- Takes the thrust of an air piston up to a gripper finger; 10,000 a year
- Datum: centre of the finger's underside, +X outboard, Z up
- Finger: 12 long; M1.6 threads at X 0 and 4, Y −6.1; a 2 mm roller at X −2.7, Y −6.1 stands 1 mm down and takes the thrust
- Piston: 7.6 mm round along X, axis Y −7.9, top at Z −3.5; cross slot 1.54 wide at X −8.8, floor at Z −5.35
- Floor at Z −2.2, with an opening for the drive from Y −8.8 to −5.2 and, with the gripper closed, from X −10.9 to −2.7; to open, the finger moves 4 outboard
- Rail side at Y −3.5, channel wall at Y −9.5
- From X −7 inward, a second finger passes overhead, underside at Z 0
- Load: 35 N along X, 70 N if this finger takes both pistons
- The drive must find its slot blind, from above

The piston's slot lies 2.8 mm beyond the finger's end, under the other finger, so the part is a plate with a neck and a hanging lug. I mill it from 420 bar and harden it, since the lug works against the slot at every stroke.

The plate is 1.6 mm thick and 4 mm wide, 0.6 mm above the floor. Beyond the finger it steps down 0.4 mm to pass beneath the other one. At 70 N the 1.2 mm neck sees 70 × 3.3 = 231 N mm, about 240 MPa, and the plate about 280 at the roller's hole; hardened 420 carries both. A 1 mm fillet eases the corner to the lug.

The lug is 1.5 mm thick, for 0.04 mm of play, and 2.2 mm wide. It ends 0.25 mm above the slot's floor, with 0.3 mm chamfers to find the slot.

The roller sits in a reamed seat 1 mm deep. Screw heads are sunk 0.3 mm.

The model, in build123d:

```python
"""Joint. In the finger's own frame: its top face bears under the finger, and the lug hangs from a neck beyond the inner end."""

import math
from build123d import *

EDGE_BREAK, LEAD_IN = 0.15, 0.3
DRILL_POINT = 118
SLIP = 0.02
REAM_STOCK, REAM_RUN_OUT = 0.2, 0.6
FLAT_RUN_OUT = 0.5  # under a reamer, where the pilot hole has a flat floor
FINGER_L = 12
FINGER_X = 6.8
SCREW_HEAD_D = 2.4
SCREW_RIM = 0.1
SCREW_HOLE_D = 1.7
JOINT_W, JOINT_T, JOINT_EDGE_Y = 4, 1.6, 8.1
JOINT_HOLE_Y = 6.1
JOINT_SCREW_XS = (0, 4)
LUG_T, LUG_W, LUG_H, LUG_R, LUG_SHUT_X = 1.5, 2.2, 3.5, 1, -2  # LUG_SHUT_X and FINGER_X are from the gripper's middle, when closed; the lug travels from 2 mm on one side of it to 2 mm on the other, in the middle of the floor's opening
NECK_STEP, NECK_R = 0.4, 0.3  # the neck passes under the other finger
JOINT_SCREW_SUNK = 0.3
ROLLER_D = 2
ROLLER_X = -2.7
ROLLER_SEAT = 1
LUG_X = LUG_SHUT_X - FINGER_X
PLATE_SINK_D = SCREW_HEAD_D + 2 * SCREW_RIM
JOINT_SINK_D = PLATE_SINK_D + 2 * JOINT_SCREW_SUNK


def point_length(d):
    return d / 2 / math.tan(math.radians(DRILL_POINT / 2))


class SteppedHole(BasePartObject):
    """A hole down from the work plane in steps of (diameter, depth), with a 90 degree mouth and a drill point."""

    def __init__(self, *steps, mouth=None, flat=False):
        first_d, (last_d, last_depth) = steps[0][0], steps[-1]
        outline = [(0, 0), (mouth / 2, 0), (first_d / 2, (mouth - first_d) / 2)] if mouth else [(0, 0), (first_d / 2, 0)]
        for (d, depth), (next_d, _) in zip(steps, steps[1:]):
            outline += [(d / 2, depth), (next_d / 2, depth)]
        outline += [(last_d / 2, last_depth), (0, last_depth + (0 if flat else point_length(last_d)))]
        section = Face(Wire.make_polygon([(r, 0, -depth) for r, depth in outline]))
        super().__init__(Solid.revolve(section, 360, Axis.Z), mode=Mode.SUBTRACT)


class ReamedHole(SteppedHole):
    """A hole for a pin of diameter d, reamed to d + fit; the pin stops on the step to the drilled part."""

    def __init__(self, d, fit, depth, drill_depth=None, flat=False):
        run_out = FLAT_RUN_OUT if flat else REAM_RUN_OUT
        super().__init__((d + fit, depth), (d - REAM_STOCK, drill_depth or depth + run_out), mouth=d + 2 * EDGE_BREAK, flat=flat)


neck_end = LUG_X - LUG_T / 2
with BuildPart() as joint:
    with BuildSketch(Plane.XZ.offset(JOINT_EDGE_Y)) as profile:
        with Locations((neck_end, 0)):
            Rectangle(FINGER_L / 2 - neck_end, JOINT_T, align=(Align.MIN, Align.MAX))
            Rectangle(LUG_T, JOINT_T + LUG_H, align=(Align.MIN, Align.MAX))
        with Locations((-FINGER_L / 2, 0)):
            RectangleRounded(FINGER_L, 2 * NECK_STEP, NECK_R, align=(Align.MAX, Align.CENTER), mode=Mode.SUBTRACT)
        fillet(profile.vertices().sort_by_distance((LUG_X + LUG_T / 2, -JOINT_T, 0))[0], LUG_R)
        chamfer(profile.vertices().group_by(Axis.Y)[0], LEAD_IN)
    extrude(amount=-JOINT_W)
    with Locations((0, LUG_W - JOINT_EDGE_Y, -JOINT_T)):
        Box(2 * FINGER_L, JOINT_W, LUG_H, align=(Align.CENTER, Align.MIN, Align.MAX), mode=Mode.SUBTRACT)
    with Locations((ROLLER_X, -JOINT_HOLE_Y, 0)):
        ReamedHole(ROLLER_D, SLIP, ROLLER_SEAT, drill_depth=JOINT_T + LUG_R)
    with Locations(*[Location((x, -JOINT_HOLE_Y, -JOINT_T), (180, 0, 0)) for x in JOINT_SCREW_XS]):
        SteppedHole((SCREW_HOLE_D, JOINT_T), mouth=JOINT_SINK_D, flat=True)

result = joint.part
```
